A delivery robot charges by driving up to a dock. Two of these carry the current through the wall of its base, one for each pole.

- Wall: 3 mm plastic, near upright, with 5.2 mm holes one above the other, 35 mm apart.
- Dock: two level sprung electrodes at the same heights, standing 10 mm out of its face. The robot's bumper stands about 12 mm out from the wall and shouldn't have to touch the dock.
- The robot may stop a few millimetres to one side or at a slight angle.
- Inside: a ring terminal for M5, 0.8 mm thick. Its contact pressure must not depend on the plastic.
- 6 A for hours; thousands of dockings; damp cloths.
- The poles must stay well apart. 4,000 a year.

The contact must meet its electrode before the bumper meets the dock. The head is therefore 6 mm high, which leaves it about 6 mm behind the bumper's face; a 10 mm electrode touches it with about 4 mm still to go.

The head is 18.5 mm across. That forgives a stop to one side, yet leaves 16.5 mm between the two poles. A 2 mm chamfer lets an electrode slide on without catching.

C360 brass conducts well and turns quickly from bar. Nickel plating keeps the face from tarnishing under damp cloths.

The M5 shank is 14 mm long. Wall, nut, terminal and second nut add up to 3 + 4.7 + 0.8 + 4.7 = 13.2 mm. The first nut holds the stud; the second clamps the terminal metal to metal, so creep in the plastic can't loosen the connection. A relief under the head, 3.8 mm across and 2 mm long, lets the thread run out. At 6 A it carries about 0.5 A/mm², so it stays cool.

The model, in OpenSCAD:

```openscad
// Contact stud.

$fn = 96;

STUD_D = 18.5;
STUD_HEAD = 6;
STUD_LONG = 14;
STUD_CHAMFER = 2;
STUD_THREAD = 5;
STUD_RELIEF = [3.8, 2];

// A solid of revolution about z, from corners (radius, z).
module turned(profile) {
    rotate_extrude()
        polygon(profile);
}

r = STUD_D / 2;
major = STUD_THREAD / 2;
root = STUD_RELIEF[0] / 2;
relief = STUD_RELIEF[1];

turned([
    [0, STUD_HEAD],
    [r - STUD_CHAMFER, STUD_HEAD],
    [r, STUD_HEAD - STUD_CHAMFER],
    [r, 0],
    [root, 0],
    [root, -relief],
    [major, -relief],
    [major, major - root - STUD_LONG],
    [root, -STUD_LONG],
    [0, -STUD_LONG]
]);
```
